Between a steel clamp screw and a live 660 V busbar we need an insulating foot that stays on the screw.

Take the bar's surface and the screw's axis as datum. The screw ends in a knurled tip, 5.1 mm in diameter and 3 mm long with edges rounded 0.2, below an M4 thread. It must sit 2.2 mm above the bar. It pushes down with 625 N and turns as it does so. A flat case wall stands 3.6 mm from the axis, and the foot travels along it without rubbing. Above the bar there is 15 mm of height. Surroundings reach 40 °C, and the bar is warmer. Quantity: 100,000 a year.

The load is steady compression on a warm bar, so I choose nylon with 30% glass, flame-retardant, moulded as a small cup.

An outside diameter of 6.7 leaves 0.25 to the case wall. The bore is 5.05, so it grips the 5.1 tip by 0.05, with a wall of about 0.8 round it. Above the tip the bore opens by a degree of taper, which eases pressing on. The floor is 2.2 thick and carries 625 / 20.4 = 31 MPa under the tip.

The cup is 9 tall, far more than the tip needs, so that the way from the bar up its outside to the bare screw is at least 9 mm.

It is gated in the middle of the floor, which avoids a weld line. The gate sits in a dimple 0.3 deep, so its scar never touches the bar.

CAD program (build123d, mm):

```python
"""Pressure cap."""

from build123d import *

BLEND_R = 0.4
DRAFT = 0.5
CLAMP_TOP = 94.2
CLAMP_L = 40
CAP_D, CAP_H, CAP_Z = 6.7, 9, 52
CAP_GRIP = 0.05
TIP_D = 5.1
TIP_H = 3
TIP_R = 0.2
DIMPLE_D = 1.5
DIMPLE_H = 0.3
UP = (Align.CENTER, Align.CENTER, Align.MIN)

floor = CLAMP_TOP - CLAMP_L - CAP_Z
with BuildPart() as cap:
    with BuildSketch(Plane.XY.offset(CAP_H)):
        Circle(CAP_D / 2)
    extrude(amount=-CAP_H, taper=DRAFT)
    fillet(edges().sort_by(Axis.Z)[0], BLEND_R)
    with Locations((0, 0, CAP_H)):
        Hole((TIP_D - CAP_GRIP) / 2, CAP_H - floor)
    # the bore opens above the tip's seat
    with BuildSketch(Plane.XY.offset(floor + TIP_H)):
        Circle((TIP_D - CAP_GRIP) / 2)
    extrude(amount=CAP_H, taper=-2 * DRAFT, mode=Mode.SUBTRACT)
    fillet(faces().filter_by(Plane.XY).sort_by(Axis.Z)[1].edges(), TIP_R)
    # a dimple keeps the gate's scar off the bar
    Cylinder(DIMPLE_D / 2, DIMPLE_H, align=UP, mode=Mode.SUBTRACT)

result = cap.part
```
